An inductive sensor, M12 × 35 and 25 g, watches the rim of the left crank's hub. It is the reference switch and the overtravel switch too, so it mustn't shake or shift. Please design what holds it.

On this side x is negative, measured from the module's middle; y is from the machine's centre and z from the floor. The sensor lies along x, its centre at y 650, z 241, with its face at x −760. The hub turns just beyond, up to x −759. An upright steel sheet begins at x −815. The sensor is clamped by two nuts, 18 mm across flats and 6 mm thick.

It hangs from a lid whose underside is at z 327, with M5 screws from above at x −768, y 686 and 706. The lid is lifted off together with the sensor. 120 a year.

The sensor sits 86 mm below the lid and 36 mm to the side of the nearer screw, so the bracket is a cranked leg with a flange on top. It is 3 mm S235, laser-cut with one 90° bend. For 25 g that is stiff enough.

The leg stands at x −780, between the hub and the upright sheet, with room for a nut on each side. A 12.5 mm hole passes the sensor's thread, and the two nuts set the gap to the rim.

At the top the leg is 41 mm wide, which spreads the two screws and resists swinging. The flange points towards the hub and lies flat under the lid. It has two pressed-in M5 nuts, so the screws go in from above and nothing has to be held underneath.

The model, in FreeCAD:

```python
"""Sensor bracket left."""

import math
import FreeCAD as App
import Part
from FreeCAD import Vector

AXIS_Z = 229
THIN = 3
CLINCH = {4: 5.4, 5: 6.4, 6: 8.7, 8: 10.5}  # holes for self-clinching nuts
BOX_TOP = 327
SENSOR_SCREWS = [(768, 686), (768, 706)]
SENSOR_X = 780
SENSOR_R = 650
SENSOR_Z = AXIS_Z + 12


def outline(points):
    """A polygon face in XY; a point (x, y, r) is a corner rounded by r."""
    corners = [Vector(p[0], p[1], 0) for p in points]
    runs = []
    for k, (point, corner) in enumerate(zip(points, corners)):
        if len(point) == 2:
            runs.append([corner])
            continue
        back, on = ((corners[(k + step) % len(corners)] - corner).normalize() for step in (-1, 1))
        half = back.getAngle(on) / 2
        reach, bulge = point[2] / math.tan(half), point[2] / math.sin(half) - point[2]
        runs.append([corner + back * reach, corner + (back + on).normalize() * bulge, corner + on * reach])
    edges = []
    for a, b in zip(runs, runs[1:] + runs[:1]):
        if len(a) == 3:
            edges.append(Part.Arc(*a).toShape())
        if (a[-1] - b[0]).Length > 1e-6:
            edges.append(Part.LineSegment(a[-1], b[0]).toShape())
    return Part.Face(Part.Wire(edges))


def make_sensor_bracket_right():
    """Hangs the reference sensor beside the crank's hub"""
    top = BOX_TOP - 2 * THIN
    y0, y1 = SENSOR_SCREWS[0][1] - 12, SENSOR_SCREWS[1][1] + 9

    # leg, drawn in XY and stood up in YZ
    leg = outline([(y0, top), (y0, top - 15, 10), (SENSOR_R - 16, SENSOR_Z + 20, 15), (SENSOR_R - 16, SENSOR_Z - 16, 10), (SENSOR_R + 20, SENSOR_Z - 16, 10), (y1, top - 30, 15), (y1, top)])
    leg = leg.extrude(Vector(0, 0, THIN))
    leg.Placement = App.Placement(Vector(SENSOR_X, 0, 0), App.Rotation(Vector(1, 1, 1), 120))

    # bend with inner radius THIN
    bend_x = SENSOR_X - THIN
    section = Part.Face(Part.makePolygon([
        Vector(SENSOR_X, y0, top),
        Vector(SENSOR_X + THIN, y0, top),
        Vector(SENSOR_X + THIN, y1, top),
        Vector(SENSOR_X, y1, top),
        Vector(SENSOR_X, y0, top),
    ]))
    bend = section.revolve(Vector(bend_x, 0, top), Vector(0, -1, 0), 90)

    # flange on top
    length, corner = 20, 4
    flange = outline([(bend_x, y0), (bend_x, y1), (bend_x - length, y1, corner), (bend_x - length, y0, corner)])
    flange.translate(Vector(0, 0, BOX_TOP - THIN))
    flange = flange.extrude(Vector(0, 0, THIN))

    bracket = leg.multiFuse([bend, flange]).removeSplitter()

    holes = [Part.makeCylinder(12.5 / 2, 3 * THIN, Vector(SENSOR_X - THIN, SENSOR_R, SENSOR_Z), Vector(1, 0, 0))]
    holes += [Part.makeCylinder(CLINCH[5] / 2, 10, Vector(x, y, BOX_TOP - 5)) for x, y in SENSOR_SCREWS]
    return bracket.cut(holes)


part = make_sensor_bracket_right()

result = part.mirror(Vector(0, 0, 0), Vector(1, 0, 0))
Part.show(result)
```
